- Two jobs in a gas valve: it holds the guide tube down in its block, and leads magnetic flux from the coil's steel can to the plunger inside the tube.
- Datum: the tube's axis and the block's top face.
- Tube: 8 mm outside. Its flange is 13.4 mm across, with its top 0.1 mm above the block.
- Gas at 0.5 MPa acts below the flange on a 13.5 mm circle, which makes 72 N.
- Threads in the block: M2.5 at (7.5, 10.3) and (-7.5, -10.3), for cap screws with 4.5 mm heads.
- Can: stands on this part, round the tube's axis, 20.6 mm outside and 19 mm inside.
- A wall lies 10.7 mm from the axis on the -x side.
- Dry surroundings, up to 50 °C.

Flux wants plain iron close to the tube, and the clamp wants a stiff flange. A flat plate of DC01, 2 mm thick, gives both. It is laser-cut from stock sheet and zinc-plated.

The bore is 8.2 mm, only 0.1 mm clear of the tube, because every bit of gap there weakens the pull. The middle is a full 20.6 mm disc, so the can's rim rests on it all round.

Two ears with 2.9 mm radii reach out to the screws, and tangents join them to the disc. The screw heads clear the can by 0.2 mm.

The flange stands 0.1 mm proud, so the plate presses on it and not on the block. Gas puts 36 N on each screw, 12.7 mm from the axis. The weakest section runs through the bore, where 12.4 mm of width is left. From the gas alone it sees at most 36 x 12.7 / (12.4 x 2² / 6) = 55 MPa. The screws' own tightening comes on top, so their torque must be limited.

The model, in OpenSCAD:

```openscad
// Yoke plate. z = 0 is its underside, 0.1 mm above the block's top face.

$fn = 96;

VALVE_EARS = [[-7.5, -10.3], [7.5, 10.3]];
GUIDE_D = 8;
YOKE = 2;
CAN_D = 20.6;
eps = 0.01;

// Outline of a two-screw flange: a round middle and two round ends, joined by tangents.
module lozenge(middle, end, ears) {
    hull() {
        circle(r = middle);
        for (ear = ears)
            translate(ear) circle(r = end);
    }
}

difference() {
    linear_extrude(YOKE)
        lozenge(CAN_D / 2, 2.9, VALVE_EARS);

    translate([0, 0, -eps])
        cylinder(r = GUIDE_D / 2 + 0.1, h = YOKE + 2 * eps);

    for (ear = VALVE_EARS)
        translate([ear[0], ear[1], -eps])
            cylinder(r = 1.35, h = YOKE + 2 * eps);
}
```
